On each side of a walking toy, this part joins the crank, the hind leg and the front leg: 400,000 a year. Heights run outwards from the toy's mid-plane, and the crank pin is the origin.

- Crank pin: 4.0 mm, from the disc's face at 16.7; its barbs catch at 23.5.
- Front leg: a 2.6 mm socket, 29.5 mm away, from 18.4 to 23.6.
- Hind leg: fixed to this part by two slots on the line to the front leg, one each side of the pin, 5.65 to 7.35 mm out and 4.65 wide, from 22.6 to 24.6. Behind them is room 0.45 mm further inwards. Two ribs on the same line, one each side of the pin and 6.5 mm apart, centre the leg on this part's hub from 22.0 outwards.

Both legs' rims are at 18.4, and the toy's body reaches 16.3, but for an 8.0 mm collar round the front leg's pivot, which reaches 17.3. The line from the crank pin to the front leg's socket comes within 9.2 mm of that pivot's axis. The front leg pivots freely. A stall puts about 4.4 N along the part with the crank square to it. Everything comes apart by hand.

Only 1.7 mm lies between the disc and the legs' rims. A flat plate 1.2 mm thick fits, with 0.2 mm to the disc and 0.3 mm to the rims. It is 9.6 mm wide, which leaves 0.4 mm to the collar, and 41.9 mm long, and everything else stands on its outer face.

The hub has a bore of 4.1 mm at its tightest and ends at 23.4, 0.1 mm under the crank pin's barbs. Outside, it is 6.6 mm at the plate, and its draft of 1 degree brings it down to 6.46 mm at 22.0, so that it goes between the hind leg's ribs. The front leg's peg is 2.5 mm. With 4.4 N at its tip, its root sees 4.4 x 4.5 / 1.53 = 13 MPa.

The hind leg is held by two tongues, 1.1 x 4.6 mm, with barbs 0.4 mm proud that face inwards. They spring outwards into the free part of the slots, so the material has to flex repeatedly: moulded ABS. The barbs' backs slope at 45 degrees for release by hand. Windows in the plate let the core form them. There the plate carries about 16 MPa.

The model, in CadQuery:

```python
"""Link. About the crank pin, with its peg towards -x."""

import math
import cadquery as cq

DRAFT, FINE_DRAFT = 1.0, 0.6
PLAY = 0.2                  # play of the cranks' and legs' pivots, on the diameter
FLOAT = 0.2
LEAD_IN = 0.3

LINK_CENTRES = 29.5
DISC_W = 16.7
CRANK_PIN_D = 4.0
CRANK_CATCH_W = 23.4
LINK_W, LINK_THICKNESS, LINK_WIDTH, LINK_TAIL = DISC_W + FLOAT, 1.2, 9.6, 7.6
LINK_HUB_D, LINK_PEG_D, LINK_PEG_W = 6.6, 2.5, 22.6
TONGUE_AT, TONGUE_SIZE, TONGUE_ROOT, TONGUE_SHOULDER_W, TONGUE_CATCH_W, TONGUE_TIP_W = 6.2, (1.1, 4.6), 6.4, 22.6, 24.6, 26.2
TONGUE_BARB = 0.4
TONGUE_BARB_WIDTH = 3.0
TONGUE_WINDOW = 1.3
TONGUE_FACE = TONGUE_AT - TONGUE_SIZE[0] / 2


def seat(d, mouth, floor, lead_in, draft):
    """The room of a round seat: d at its floor, with a lead-in at its mouth."""
    r = d / 2 + (floor - mouth) * math.tan(math.radians(draft))
    return (
        cq.Workplane("XZ")
        .polyline([(0, mouth), (r + lead_in, mouth), (r, mouth + lead_in), (d / 2, floor), (0, floor)])
        .close()
        .revolve(360, (0, 0, 0), (0, 1, 0))
    )


def tongue_barbs():
    """The inward barb of each tongue, and the window in the link through which the core forms its back, which slopes at 45 degrees."""
    x, half, crest = TONGUE_FACE, TONGUE_BARB_WIDTH / 2, TONGUE_CATCH_W + TONGUE_BARB
    outline = [(x + 0.2, TONGUE_CATCH_W - 0.2), (x + 0.2, TONGUE_TIP_W), (x - TONGUE_BARB, crest + 0.2), (x - TONGUE_BARB, TONGUE_CATCH_W - 0.2)]
    hook = cq.Workplane("XZ").polyline(outline).close().extrude(half, both=True)
    below_slope = (
        cq.Workplane("XZ")
        .polyline([(x - 2, LINK_W - 1), (x + 1, LINK_W - 1), (x + 1, TONGUE_CATCH_W - 1), (x - 2, TONGUE_CATCH_W + 2)])
        .close()
        .extrude(LINK_WIDTH / 2, both=True)
    )
    window = (
        cq.Workplane("XY", origin=(0, 0, LINK_W))
        .center(x + (0.1 - TONGUE_WINDOW) / 2, 0)
        .rect(TONGUE_WINDOW + 0.1, 2 * (half + 0.2))
        .extrude(crest + 0.1 - LINK_W, taper=FINE_DRAFT)
        .intersect(below_slope)
    )
    return [(hook.rotate((0, 0, 0), (0, 0, 1), angle), window.rotate((0, 0, 0), (0, 0, 1), angle)) for angle in (0, 180)]


face, r = LINK_W + LINK_THICKNESS, LINK_WIDTH / 2

link = (
    cq.Workplane("XY", origin=(0, 0, LINK_W))
    .moveTo(-LINK_CENTRES, -r)
    .lineTo(LINK_TAIL - 2, -r)
    .radiusArc((LINK_TAIL, -r + 2), -2)
    .lineTo(LINK_TAIL, r - 2)
    .radiusArc((LINK_TAIL - 2, r), -2)
    .lineTo(-LINK_CENTRES, r)
    .threePointArc((-LINK_CENTRES - r, 0), (-LINK_CENTRES, -r))
    .close()
    .extrude(LINK_THICKNESS)
    .faces(">Z").edges().chamfer(0.2)
)

hub = (
    cq.Workplane("XY", origin=(0, 0, face))
    .circle(LINK_HUB_D / 2)
    .extrude(CRANK_CATCH_W - face, taper=DRAFT)
    .faces(">Z").edges().fillet(LEAD_IN)
)
link = link.union(hub).cut(seat(CRANK_PIN_D + PLAY - 0.1, LINK_W, CRANK_CATCH_W, 0.5, FINE_DRAFT))

peg = (
    cq.Workplane("XY", origin=(-LINK_CENTRES, 0, face))
    .circle(LINK_PEG_D / 2)
    .extrude(LINK_PEG_W - face, taper=FINE_DRAFT)
    .faces(">Z").edges().fillet(0.5)
)
link = link.union(peg)

for side in (1, -1):            # tongues for the hind leg's slots
    root = (
        cq.Workplane("XY", origin=(side * TONGUE_AT, 0, face))
        .rect(TONGUE_SIZE[0] + 0.4, TONGUE_ROOT)
        .extrude(TONGUE_SHOULDER_W - face, taper=DRAFT)
    )
    tongue = (
        cq.Workplane("XY", origin=(side * TONGUE_AT, 0, TONGUE_SHOULDER_W))
        .rect(*TONGUE_SIZE)
        .extrude(TONGUE_TIP_W - TONGUE_SHOULDER_W)
        .faces(">Z").edges().chamfer(0.2)
    )
    link = link.union(root).union(tongue)

for hook, window in tongue_barbs():
    link = link.union(hook).cut(window)

result = link
```
